An underwater vehicle is lifted by a long plastic handle, and this part spreads the handle's pull into eight posts that rise from the hull through the floats. With the vehicle's middle as datum, the post tops lie at x ±135 and ±300 mm, y ±17.5 mm, and have M5 threads. The handle, 616 mm long and 24 mm wide, stands above on the centre line; its M6 screws come from below at x ±62 and ±255 mm. The worst lift is 600 N upward at the middle, and a tether lug above the two stern posts pulls 600 N aft. Make 20 a year, for fresh and sea water, within 710 × 100 mm.

A flat plate joins all twelve screws, so I laser-cut it from 5 mm 6061-T6, break its edges on the router and anodise it.

For the worst case I let the two inner handle screws take the whole lift, 300 N each. They are 73 mm from the nearest posts. The strip is 60 mm wide there, less a 6.6 mm hole, so its section modulus is 53.4 × 5² / 6 = 222 mm³. The stress is 300 × 73 / 222 = 99 MPa, about a third of yield.

Toward the ends, where the bending is less, the width falls to 48 mm. That still surrounds the post screws at y ±17.5 mm. Straight tapers 30 mm long, rounded to 50 mm radius at both ends, join the two widths.

At 658 mm the strip runs 29 mm past the end posts and gives the tether lug a seat. Post holes are 5.5 mm.

CAD program (build123d, mm):

```python
"""Handle strip."""

import math
from build123d import *

Z = Vector(0, 0, 1)
SIDES = (-1, 1)
CLEAR = {2: 2.4, 3: 3.4, 4: 4.5, 5: 5.5, 6: 6.6, 10: 10.5}


def both_sides(half):
    """A closed list of corners from those on the side where the second coordinate is positive."""
    return half + [(u, -v, *rest) for u, v, *rest in reversed(half)]


FLOAT_POST_X, FLOAT_POST_Y = (135, 300), 17.5
FLOAT_POSTS = [(x, s * FLOAT_POST_Y) for x in FLOAT_POST_X for s in SIDES]
HANDLE_SCREW_X = (62, 255)
STRIP_T, STRIP_HALF_L, STRIP_HALF_W = 5, 329, 24
STRIP_BELLY = (170, 30)  # half length and half width of the wide part, which carries the lift from the inner handle screws to the inner posts


def outline(corners, inset=0):
    """A face through corners (u, v, radius), listed anticlockwise, moved inward by inset."""
    points, turns = [Vector(c[0], c[1]) for c in corners], []
    for k, p in enumerate(points):
        a, b = (p - points[k - 1]).normalized(), (points[(k + 1) % len(points)] - p).normalized()
        turn = math.atan2(a.cross(b).Z, a.dot(b))
        left = Z.cross(a + b).normalized()
        p += left * (inset / math.cos(turn / 2))
        r = corners[k][2] if len(corners[k]) > 2 else 0
        r = max(r - math.copysign(1, turn) * inset, 0) if r else 0
        run = r * math.tan(abs(turn) / 2)
        if abs(turn) > 1e-6:
            turns.append((p - a * run, p + left * math.copysign(r / math.cos(turn / 2) - r, turn), p + b * run, r))
    edges = []
    for k, (start, middle, end, r) in enumerate(turns):
        if (start - turns[k - 1][2]).length > 1e-6:
            edges.append(Edge.make_line(turns[k - 1][2], start))
        if r:
            edges.append(Edge.make_three_point_arc(start, middle, end))
    return Face(Wire(edges))


with BuildPart() as strip:
    with BuildSketch():
        x, y = STRIP_BELLY
        add(outline(both_sides([(STRIP_HALF_L, STRIP_HALF_W, 5), (x + 30, STRIP_HALF_W, 50), (x, y, 50), (-x, y, 50), (-x - 30, STRIP_HALF_W, 50), (-STRIP_HALF_L, STRIP_HALF_W, 5)])))
        with Locations([(s * x, y) for s in SIDES for x, y in FLOAT_POSTS]):
            Circle(CLEAR[5] / 2, mode=Mode.SUBTRACT)
        with Locations([(s * x, 0) for s in SIDES for x in HANDLE_SCREW_X]):
            Circle(CLEAR[6] / 2, mode=Mode.SUBTRACT)
    extrude(amount=STRIP_T)

result = strip.part
```
